Design the front closure of the three arc chambers in a 690 V breaker that interrupts 50 kA. Hot gas must leave upward only. Its pressure is not yet known.

Datum: x 0 at the middle pole, y forward, z up. Poles are 85 apart. The moulded base ends at y 262, x ±132, z 43 to 281. It has M5 threads at x ±42.5 and ±126.7, z 62 and 260. Its chambers start at z 48; they are 73 wide from z 98 to 238, and 59 wide beside the threads. Round each runs a rebate 8.6 deep, 3.2 wide at the sides up to z 368 and 1 wide at the foot. Above the base stand three half towers, 77 wide, to z 371. Their pockets, 58 wide, hold splitter stacks that begin at z 284 and reach y 286.

In each pole an insulating link 8 thick passes through, its edges staying between z 167 and 198. A sliding shield in front runs on two M4 screws, 18 either side of the pole at z 182. Chute caps 76 wide sit at z 371, with a tongue 3 wide and 2 deep along each side, and each has an M5 screw at y 294.5. A shelf begins at y 305, and a case above it at y 303.

Creepage from chamber to screw: at least 14. We need 1,500 a year.

An arc burns behind this wall, so it is BMC, a thermoset that does not melt. It is compression moulded, with 0.6 degrees of draft; a slide forms the cap seats and carries their inserts.

The plate is 8 mm thick. A flat joint would let gas and tracking reach the screws directly. Lips 2.6 mm thick and 8 mm deep therefore enter the base's rebates, and gas presses them outward against the rebate wall. They leave at least 0.6 mm for the shrinkage of two mouldings. The lips follow the chambers, which narrow beside the screws to lengthen the creepage path.

Each link gets a window of 11 x 38 mm, z 163 to 201, which clears its whole sweep. Bosses behind the shield screws keep those M4 threads blind, so no gas passes through them.

Above the plate, three half towers reach y 301. Their 13 mm front walls leave 3 mm either side of each 7 mm insert.

The cap's seat is a flat joint, with only 3 mm from the pocket to the insert, 11 mm too little for the creepage. A rib 40 mm wide and 2.6 mm thick therefore stands 12 mm above each seat, inside the cap. The path is then at least 12 + 3 = 15 mm, and 17 mm round the rib's ends. The cap drops over the rib with 0.8 mm to spare. The rib's foot reaches back from the pocket's front wall to y 283. Only the side walls of the splitter stack, 25 mm either side of the pole, reach y 286; between them its last plate ends at y 281, 2 mm clear of the foot.

The part in CadQuery (millimetres):

```python
"""Pole cover."""

import cadquery as cq


def row(count, pitch, middle=0):
    return [middle + (k - (count - 1) / 2) * pitch for k in range(count)]


def grid(us, vs):
    return [(u, v) for u in us for v in vs]


def both(size):
    return (-size, size)


DRAFT = 0.6
POLE_PITCH = 85
POLES = row(3, POLE_PITCH)
PARTITIONS = row(2, POLE_PITCH)
SIDE_X = 134  # inner face of the breaker's side plates
BASE_Y = (130, 262)
BASE_Z = (43, 281)
POLE_COVER_T = 8
POLE_COVER_SCREWS = grid((-126.7, *PARTITIONS, 126.7), (62, 260))
CHAMBER_Z, CHAMBER_HALF, CHAMBER_NECK, CHAMBER_WAIST = (48, 274), 36.5, 29.5, (98, 238)  # it narrows beside the screws
LIP_T, LIP_DEPTH, LIP_TOP = 2.6, 8, 367
LINK_WINDOW = (11, 38)
LINK_WINDOW_Z = 182
SHIELD_PITCH = 36
SHIELD_SCREWS = [(u, LINK_WINDOW_Z) for x in POLES for u in row(2, SHIELD_PITCH, x)]
TOWER_W, TOWER_Y, TOWER_TOP, TOWER_REBATE, CHUTE_TOP = 76, (179, 301), 371, 2.2, 411
POCKET_W, POCKET_Y, POCKET_FLOOR = 58, (191, 288), 284
CHUTE_SCREWS_Y = (185, 294.5)
CAP_RIB_W, CAP_RIB_Y, CAP_RIB_H = 40, (283.2, 285.8), 12  # between the side walls of the splitter stack
CAP_RIB_FOOT = (44, 10, 5)  # wide, high, deep
INSERTS = {4: (6, 8), 5: (7, 11), 6: (8, 14)}  # knurled brass, moulded in: across, long

parting = BASE_Y[1]


def outward(x=0, z=0):
    """A workplane on the parting face, looking along +y; its local x runs toward -x."""
    return cq.Workplane(cq.Plane(origin=(x, parting, z), xDir=(-1, 0, 0), normal=(0, 1, 0)))


def inward(x=0, z=0):
    """A workplane on the parting face, looking along -y."""
    return cq.Workplane("XZ", origin=(x, parting, z))


def chamber(bottom, top, grow=0):
    """A pole's chamber at the parting face, or its outline with the sides moved out."""
    neck, half, (low, high), run = CHAMBER_NECK + grow, CHAMBER_HALF + grow, CHAMBER_WAIST, CHAMBER_HALF - CHAMBER_NECK
    low, high = low - 0.4 * grow, high + 0.4 * grow
    right = [(neck, bottom), (neck, low - run), (half, low), (half, high), (neck, high + run), (neck, top)]
    left = [(-u, v) for u, v in right[::-1]]
    return (
        cq.Sketch()
        .polygon([*right, *left, right[0]])
        .vertices("not >Y")
        .fillet(3)
        .reset()
        .vertices(">Y")
        .fillet(1.5)
        .reset()
    )


# Cover plate
plate = cq.Sketch().rect(2 * (SIDE_X - 2), BASE_Z[1] - BASE_Z[0]).vertices().fillet(4).reset()
part = outward(z=sum(BASE_Z) / 2).placeSketch(plate).extrude(POLE_COVER_T, taper=DRAFT)

# The three arc chambers, with the seats of their caps
tower_z = (BASE_Z[1] - 6, TOWER_TOP + 2)
pocket_z = (POCKET_FLOOR - 0.7, TOWER_TOP + 5)
foot_w, foot_h, foot_depth = CAP_RIB_FOOT
foot_z = (TOWER_TOP - foot_h, TOWER_TOP + 2)
for x in POLES:
    tower = (
        outward(x, sum(tower_z) / 2)
        .rect(TOWER_W + 1, tower_z[1] - tower_z[0])
        .extrude(TOWER_Y[1] - parting, taper=DRAFT)
    )
    pocket = (
        outward(x, sum(pocket_z) / 2)
        .rect(POCKET_W, pocket_z[1] - pocket_z[0])
        .extrude(POCKET_Y[1] - parting, taper=DRAFT)
    )
    foot = (
        cq.Workplane("XZ", origin=(x, POCKET_Y[1], sum(foot_z) / 2))
        .rect(foot_w, foot_z[1] - foot_z[0])
        .extrude(foot_depth, taper=DRAFT)
    )
    part = part.union(tower).cut(pocket).union(foot)

tower_length = TOWER_Y[1] - TOWER_Y[0]
part = part.cut(
    cq.Workplane("XY", origin=(0, sum(TOWER_Y) / 2, TOWER_TOP)).rect(2 * SIDE_X, tower_length).extrude(5)
)
part = part.cut(
    cq.Workplane("XZ", origin=(0, TOWER_Y[1], TOWER_TOP))
    .pushPoints([(x + side, 0) for x in POLES for side in both(TOWER_W / 2)])
    .rect(6.6, 2 * TOWER_REBATE)
    .extrude(tower_length)
)

# A rib inside each cap adds its height to the creepage from pocket to cap screw, of which the flat seat gives only 3
part = part.union(
    cq.Workplane("XY", origin=(0, sum(CAP_RIB_Y) / 2, TOWER_TOP))
    .pushPoints(grid(POLES, [0]))
    .rect(CAP_RIB_W, CAP_RIB_Y[1] - CAP_RIB_Y[0])
    .extrude(CAP_RIB_H, taper=DRAFT)
)

# gas presses each lip into its rebate; it keeps 16 of creepage between a chamber and the nearest screw of the plate
lip = chamber(CHAMBER_Z[0], LIP_TOP, LIP_T).face(chamber(CHAMBER_Z[0] + LIP_T, CHUTE_TOP), mode="s")
for x in POLES:
    part = part.union(inward(x).placeSketch(lip).extrude(LIP_DEPTH, taper=DRAFT))

# Shield screw bosses
part = part.union(inward().pushPoints(SHIELD_SCREWS).circle(12 / 2).extrude(5, taper=DRAFT))

# Link windows
window = cq.Sketch().rect(*LINK_WINDOW).vertices().fillet(1.2).reset()
for x in POLES:
    part = part.cut(outward(x, LINK_WINDOW_Z).placeSketch(window).extrude(POLE_COVER_T, taper=DRAFT))

# Screw holes
part = part.cut(outward().pushPoints(POLE_COVER_SCREWS).circle(5.6 / 2).extrude(POLE_COVER_T, taper=DRAFT))
part = part.cut(
    outward().workplane(offset=-0.5).pushPoints(SHIELD_SCREWS).circle(4 / 2).extrude(POLE_COVER_T + 0.5)
)

# Rooms for the chute screws' inserts
insert_d, insert_length = INSERTS[5]
part = part.cut(
    cq.Workplane("XY", origin=(0, 0, TOWER_TOP - insert_length))
    .pushPoints(grid(POLES, CHUTE_SCREWS_Y[1:]))
    .circle(insert_d / 2)
    .extrude(insert_length)
)

result = part
```
